Around the foot of a round floor robot, this piece holds the edge of a washable cloth, which the owner pulls off and on by hand, and gives way when the robot nudges furniture at 0.2 m/s. Heights are from the floor and radii from the centre: the chassis rim is 99.5 to 101.5 mm in radius and ends at 18.0 mm, the shell's lip comes down over it to 19.2 mm between radii of 100.2 and 101.8 mm, and the shell's visible foot is 103 mm in radius at 20 mm. The cloth's elastic edge closes to a radius of 107.2 mm, with its underside at 17 mm; 100,000 robots a year each need one.

The piece must be held without screws and bend each time the cloth goes on. A soft TPE moulding, mostly 1.4 mm thick, does both.

Its top lies on the chassis rim and is 1.4 mm thick, where the shell leaves 1.2 mm. Closing the shell therefore squeezes it by 0.2 mm all round. A hook reaches 1.5 mm down inside the rim, so a pull on the cloth can't draw the skirt out sideways.

Outside the rim the section drops, then runs outward as a flexible lip to a radius of 108.8 mm. The cloth's elastic edge closes above this lip and overlaps it by 1.6 mm. That holds the cloth in use, and the lip bends away when a hand pulls.

The section is the same all round and has no closed hollow, so a plain two-part mould makes it.

CAD program (FreeCAD, mm):

```python
"""Skirt."""

import FreeCAD as App
import Part
from FreeCAD import Vector

WALL = 2.0
RIB = 1.2
FOOT_R = 103.0
SEAM_Z = 20.0
SEAM_GAP = 0.6
BINDING_Z = 17.0
SKIRT_T, SKIRT_R, SKIRT_HOOK = 1.4, 108.8, 1.5
RIM_R = 101.5
RIM_Z = SEAM_Z - SEAM_GAP - SKIRT_T


def half_section(*points):
    """A half section through the axis, as (radius, height) corners."""
    corners = [Vector(r, 0, z) for r, z in points]
    return Part.Face(Part.makePolygon(corners + corners[:1]))


top, inner, trough = RIM_Z + SKIRT_T, RIM_R + 0.1, BINDING_Z - 1.4
lip = RIM_R - WALL - 0.2
hook = [(lip - RIB, top), (lip - RIB + 0.05, RIM_Z - SKIRT_HOOK), (lip - 0.1, RIM_Z - SKIRT_HOOK), (lip, RIM_Z)]  # over the chassis rim
skirt = half_section(*hook, (inner, RIM_Z), (inner + 0.1, trough - SKIRT_T), (FOOT_R + 0.8, trough - SKIRT_T), (SKIRT_R, BINDING_Z - RIB), (SKIRT_R, BINDING_Z),
                     (FOOT_R + 0.8, trough), (FOOT_R + 0.1, trough), (FOOT_R, top - 0.4), (FOOT_R - 0.4, top)).revolve(Vector(0, 0, 0), Vector(0, 0, 1), 360)

result = skirt
Part.show(result)
```
